An outrunner motor turns the rotor of a spraying aircraft directly. This part joins shaft, magnet ring and propeller. Datum: shaft axis, z = 0 on the upper bearing's inner ring, z up.

- Steel shaft, 12 mm, pressed in. A 16 mm head on it bears on the part's top.
- The inner ring is 17.1 mm across.
- Magnet ring: 104 mm outside, 101 mm bore, upper edge at z = 5; bonded on.
- Stationary windings between radii 24 and 45 rise to z = 2.
- The propeller hub sits flat on top, with four M4 screws at x = ±8, y = ±10.
- 3700 rpm at most, 245 N of lift, 10 N m.
- Air and any spray that gets in must be able to leave.
- 3,600 a year.

Bore, magnet seat and top face must share one axis, or the motor shakes. That makes it a lathe part, in 6061-T6.

Lift goes from the propeller into the middle and up against the shaft's head, so metal belongs there. The centre is 7.5 mm thick under the propeller and gives the M4 threads that length. A 16 mm boss reaches down 1.5 mm to stand on the inner ring only.

Further out the disc carries just the magnet ring and its 10 N m. It thins from 4.5 mm to about 2.9 mm. The underside would otherwise lie at z = 1.5 and hit the windings, so a pocket 3 mm deep, from radius 20 to 48, leaves 2.5 mm above them.

A spigot 100.94 mm across and 3.5 mm high centres the magnet ring with a thin glue gap, and a 104 mm rim sits on its edge. Eighteen slots, 3 mm wide and 9 mm long in the direction of rotation, are milled near the rim to let air and water out.

The part in CadQuery (millimetres):

```python
"""Motor bell. The upper bearing's inner ring, z = 0 in the brief, lies at z = 83 here."""

import cadquery as cq

MOTOR_D = 104
SHAFT_D = 12
BEARING_W = 8
BEARING_Z = (55, 75)
CAN_Z, BELL_Z, BELL_VENTS = (57, 88), 92, 18
HUB_SCREWS = [(x, y) for x in (-10, 10) for y in (-8, 8)]

BEARING_TOP = BEARING_Z[1] + BEARING_W
CAN_BORE = MOTOR_D - 3
BELL_UNDER, BELL_POCKET = BEARING_TOP + 1.5, (20, 48, 3)  # pocket: from radius, to radius, depth


def bell_profile():
    r, spigot, bore = MOTOR_D / 2, (CAN_BORE - 0.06) / 2, SHAFT_D / 2
    return [(bore, BEARING_TOP), (8, BEARING_TOP), (8, BELL_UNDER), (spigot - 0.4, BELL_UNDER), (spigot, BELL_UNDER + 0.4),
            (spigot, CAN_Z[1]), (r, CAN_Z[1]), (r, CAN_Z[1] + 1.6), (r - 0.6, CAN_Z[1] + 2.2), (24, BELL_Z), (bore + 0.4, BELL_Z), (bore, BELL_Z - 0.4)]


BELL_VENT = (45.5, 9, 3)  # radius, length, width

pocket = (
    cq.Workplane("XY", origin=(0, 0, BELL_UNDER))
    .circle(BELL_POCKET[1])
    .circle(BELL_POCKET[0])
    .extrude(BELL_POCKET[2])
)
vents = (
    cq.Workplane("XY", origin=(0, 0, BELL_Z))
    .polarArray(BELL_VENT[0], 0, 360, BELL_VENTS)
    .slot2D(*BELL_VENT[1:], angle=90)
    .extrude(-10)
)

bell = (
    cq.Workplane("XZ")
    .polyline(bell_profile())
    .close()
    .revolve(360, (0, 0), (0, 1))
    .cut(pocket)
    .cut(vents)
    .copyWorkplane(cq.Workplane("XY", origin=(0, 0, BELL_Z)))
    .pushPoints([(x, y) for y, x in HUB_SCREWS])
    .hole(4, 9)
)

result = bell
```
